- Houses a small camera and its ring of LEDs at the back of a lamp, so the driver can see behind the crawler.
- Lamp's back is the datum, measured rearward. It has an M24 x 1 thread, 8.7 mm deep in all, whose first 2.1 mm is a smooth 24.1 mm seat for an O-ring of 1.5 mm cord. The lead comes through the middle.
- Camera: 20 mm body, 15 mm long, with an 11.9 mm boss at its foot and a nose 10 mm past the body. It must be turned upright after the housing is tight.
- Light board: 35.6 mm across, round the nose.
- Window: 38 x 3 mm glass, with a 1.5 mm foam ring between it and the nose.
- Room: the head's top face is 28 mm below the axis.
- 1 bar of water, scrapes from the pipe. 150 a year.

Everything in this housing is round and on one axis, so it is turned, from 303 stainless because its rim takes the scrapes.

The front is an M24 x 1 spigot 7.5 mm long. Behind the thread a 21.6 mm neck leaves 1.25 mm for the O-ring in the lamp's seat, a squeeze of 17%. The lead passes through a 12 mm bore, which also centres the camera's boss. The camera can turn in it until it is upright, and is then glued.

Inside, the steps follow the stack: 33 mm round the camera, a shoulder at 22 mm for the light board, 36 mm beyond it, and a 38.1 mm seat for the window at 29.5 mm. Water at 1 bar presses the glass onto that seat with about 110 N.

Outside it is 44 mm across and 33 mm long. The glass lies 0.5 mm below the rim, whose edge has R2.5.

The part in build123d (millimetres):

```python
"""Rear camera barrel. z points to the rear, from the lamp's back."""

from build123d import *

LAMP_R = 22
BARREL_L = 33
SPIGOT_THREAD = 24
BARREL_SPIGOT = 7.5
REAR_LIGHT_Z = 22


def outline(*points):
    """A closed sketch through points; a third number rounds that corner."""
    with BuildSketch() as sketch:
        with BuildLine():
            Polyline(*[p[:2] for p in points], close=True)
        make_face()
        for x, y, radius in (p for p in points if len(p) == 3):
            fillet(sketch.vertices().sort_by_distance((x, y, 0))[0], radius)
    return sketch.sketch


def turned(*points, mode=Mode.ADD):
    """Revolves a profile of (diameter, z) about z."""
    revolve(Plane.XZ * outline(*[(d / 2, *rest) for d, *rest in points]), Axis.Z, mode=mode)


d = 2 * LAMP_R
with BuildPart() as barrel:
    turned((12, -BARREL_SPIGOT), (SPIGOT_THREAD - 1.4, -BARREL_SPIGOT), (SPIGOT_THREAD, 0.7 - BARREL_SPIGOT), (SPIGOT_THREAD, -2.15), (21.6, -2.15), (21.6, 0), (d - 0.6, 0), (d, 0.3), (d, BARREL_L, 2.5), (38.1, BARREL_L), (38.1, BARREL_L - 3.5), (36, BARREL_L - 3.5), (36, REAR_LIGHT_Z), (33, REAR_LIGHT_Z), (33, 3), (12, 3))  # spigot and bore

result = barrel.part
```
